Across the bow of a small three-hulled boat, the polypropylene lower shell spreads into flat wings, 3 mm thick, on both sides of an open centre hull, and the deck joint's foam strip, 274 mm from the middle, pushes each wing down with about 20 N between distant screws. One beam a year must hold the wings up at this station; from the middle and the wings' upper face, the hull's opening reaches 112 mm out, the deck's inner wall stands 239 mm out at the foot and 216 mm out at 40 mm up, and beyond it only a 4 mm gap is left under the deck's flange, free to 269 mm. A compass of 36 x 36 mm hangs on the beam by two screws 46 mm apart, 20 mm up, in damp air.

The beam bridges the open hull and works as a cantilever on each side. The wings are polypropylene, so it is cut by laser from 6 mm polypropylene and welded down.

Standing on edge, it is 40 mm high. At the hull's edge the moment is 20 N x 162 mm = 3.2 N m, and a 6 x 40 mm section has a modulus of 1,600 mm³: 2.0 MPa, low enough for a plastic that creeps.

The ends slope at 45 degrees to stay inside the leaning deck wall. From 237 mm outward only toes 3.5 mm high remain. They pass under the deck's flange with 0.5 mm to spare and carry the weld out to 267 mm, close to the foam. Out there the wing itself takes most of the bending: 20 N x 37 mm over 100 mm of 3 mm sheet is 5 MPa. Two 2.4 mm pilot holes take the compass screws.

CAD program (CadQuery, mm):

```python
"""Aft wing beam, drawn lying flat: x across the boat from its middle, y up from the wings' upper face, z forward."""

import math
import cadquery as cq

SIDES = (1, -1)  # port, starboard
BOW = (1458, 0)
BODY_FORE = 940
SIDE_OUT = 356
SEAM_BAND = (12, 18)


def on_arc(start, end, x, out):
    """The place at x on the arc that leaves start along the boat and reaches end, moved out from it."""
    radius = ((end[0] - start[0]) ** 2 + (end[1] - start[1]) ** 2) / (2 * (start[1] - end[1]))
    grown = radius + out * math.copysign(1, radius)
    return x, start[1] - radius + grown * math.cos(math.asin((x - start[0]) / grown))


PILOT = 2.4  # for the 2.9 and 3 mm thread-forming screws
FRAME_T = 6
BRIDGE_H = 40
WING_BEAMS, BEAM_TOE = {"aft": (1253, 237), "fore": (1321, 189)}, 3.5  # where each stands and half its length inside the deck; the height of its toes
COMPASS = (36, 36, 16)
EAR = 10


def both_sides(half):
    return half + [(-x, y) for x, y in reversed(half)]


BEAM_HOLES = [(side * (COMPASS[1] + EAR) / 2, BRIDGE_H / 2) for side in SIDES]

station, half = WING_BEAMS["aft"]
toe = on_arc((BODY_FORE, SIDE_OUT), BOW, station + FRAME_T, SEAM_BAND[0] - 2)[1]
beam = (
    cq.Workplane("XY")
    .polyline(both_sides([(toe, 0), (toe, BEAM_TOE), (half, BEAM_TOE), (half + BEAM_TOE - BRIDGE_H, BRIDGE_H)]))
    .close()
    .extrude(FRAME_T)
)
beam = beam.edges("|Z").filter(lambda e: abs(abs(e.Center().x) - half) < 0.01).fillet(3)
beam = beam.edges("|Z and >Y").fillet(10)

holes = cq.Workplane("XY").pushPoints(BEAM_HOLES).circle(PILOT / 2).extrude(FRAME_T)

result = beam.cut(holes)
```
